Operators of a disinfecting robot want their name and instructions on its side, where people in a corridor can read them. The sign needs a flat, stiff backing that can be printed or covered with film.

- Place: the left wall of the tank, flat, leaning inward by 2 degrees.
- Flat area: 314 mm wide, 187 mm high. Beyond it the wall curves away, and below it is the seam at which the tank lifts off.
- The tank's wall is ABS, 3 mm thick, and must not be pierced.
- Load: none but wiping with disinfectant.
- It should hold for the robot's life.
- Needed: 2,000 a year.

A sign wants area, so I fill the flat part of the wall: 296 x 182 mm. That leaves 9 mm at each side, and 5 mm in all above and below. The placard stays off the curved corners and clear of the seam.

The tank can't be pierced, so the placard is bonded over its whole back and has no holes. White ABS suits this, being the wall's own material: the same adhesive takes on both, and both grow alike with warmth. A thickness of 2 mm keeps the face flat over small sink marks.

The corners have a radius of 2 mm, so that no sharp point catches a cloth. The piece is flat with one plain outline, and a steel-rule die cuts it from sheet in a single stroke.

The model, in OpenSCAD:

```openscad
// Placard.

$fn = 96;

PLACARD = [296, 182];
PLACARD_T = 2;
PLACARD_R = 2;

// A rectangle with corners of radius r.
module oblong(size, r) {
    offset(r = r)
        square([size[0] - 2 * r, size[1] - 2 * r], center = true);
}

linear_extrude(height = PLACARD_T)
    oblong(PLACARD, PLACARD_R);
```
